Under each battery pack of a small indoor robot goes a soft layer that takes up tolerance and stops rattle. Positions are from the pack's centre, on the metal floor.
- The pack is 72.5 × 43.5 mm, weighs 125 g and holds five round cells, 14.5 mm in diameter. They touch down along lines across the pack at x 0, ±14.5 and ±29 mm.
- With the pack held down, 2 mm remains between it and the floor. The layer must still press upward there.
- The holder's feet stand on the floor from x ±36.75 mm outward.
- It must stay in place when the pack is lifted out, yet come off for repair.
- A knock of 5 g presses the pack down with a further 6 N.
- The pack may reach 70 °C before its cut-out opens.
- Make 400 a year, two for each robot.

A 2 mm gap that must stay under pressure calls for a thicker, springy sheet. Neoprene sponge of 3 mm is squeezed by a third, and it stands the pack's 70 °C. A self-adhesive back holds it to the floor and still peels off.

The outline is a plain rectangle of 65.25 × 38.5 mm with 3 mm corners, cut from sheet on a knife plotter, which needs no die. It must not be laser-cut: neoprene contains chlorine, and the beam would turn it into hydrogen chloride, which is toxic and corrodes the machine. Lengthwise it reaches 3.6 mm past the outer cells' contact lines, so all five cells bear on it. It stops about 4 mm short of the holder's feet, which must stand on bare floor. Across, it stays 2.5 mm inside the pack's edges.

The part in CadQuery (millimetres):

```python
"""Battery pad."""

import cadquery as cq

CELL_D = 14.5
CELLS = 5
PACK_W = 43.5
PACK_L = CELLS * CELL_D
PAD_T = 3

result = (
    cq.Workplane("XY")
    .rect(PACK_L - CELL_D / 2, PACK_W - 5)
    .extrude(PAD_T)
    .edges("|Z")
    .fillet(3)
)
```
